Two steel pressings in a swivel caster must be held together for life, without shake, on the swivel axis.

- Each is 1.9 mm thick with a 7.2 mm hole; they meet face to face.
- The flat around the hole is 22 mm across on the upper side and 17 mm on the lower.
- A wooden board lies 5.3 mm above the meeting plane. Below, the wheel leaves 12 mm free under that plane.
- Pull: a wheel striking a floor strip loads the lower pressing off centre, which levers about 550 N into this piece.
- It goes in from above, last, when balls and fork are already stacked between the pressings, and must not be undone by the user.
- 400,000 a year; dry rooms.

A rivet suits this: it can't shake loose, needs no thread, and draws the two pressings hard together in one stroke. It is cold headed from 7 mm C10C wire, zinc plated and left soft, so that the tail can be upset at assembly.

The shank sees only 550 / 38.5 = 14 MPa. The head is 11.5 mm across and 2.5 mm high. It fits the upper flat and ends 4.4 mm above the meeting plane, 0.9 mm short of the board.

The tail is upset to 10.5 × 2.5 mm, which fits the lower flat. It uses up about 5.5 mm of projecting shank, less than one diameter, so the wire swells and doesn't buckle. Both outer rims are rounded by 1 mm.

The part in OpenSCAD (millimetres):

```openscad
// Kingpin. As riveted, but the shank is drawn at wire size; setting swells it in its holes.
//
// Origin: the plane where the two pressings meet.

$fn = 96;

SHEET_T = 1.9;  // each pressing: 14 gauge
CORNER_R = 1;
PIN_D = 7;
PIN_HEAD_D = 11.5;
PIN_TAIL_D = 10.5;
PIN_HEAD_H = 2.5;

// Shank, running on into the middle of both heads
module pin() {
    cylinder(d = PIN_D, h = 2 * SHEET_T + PIN_HEAD_H, center = true);
}

// Disc standing on z = 0, with its top rim rounded
module rivet_head(d) {
    rotate_extrude()
        polygon([
            [0, 0],
            [d / 2, 0],
            for (a = [0 : 360 / $fn : 90])
                [d / 2 - CORNER_R + CORNER_R * cos(a),
                 PIN_HEAD_H - CORNER_R + CORNER_R * sin(a)],
            [0, PIN_HEAD_H]
        ]);
}

module head() {
    translate([0, 0, SHEET_T])
        rivet_head(PIN_HEAD_D);
}

module tail() {
    mirror([0, 0, 1])
        translate([0, 0, SHEET_T])
            rivet_head(PIN_TAIL_D);
}

union() {
    pin();
    head();
    tail();
}
```
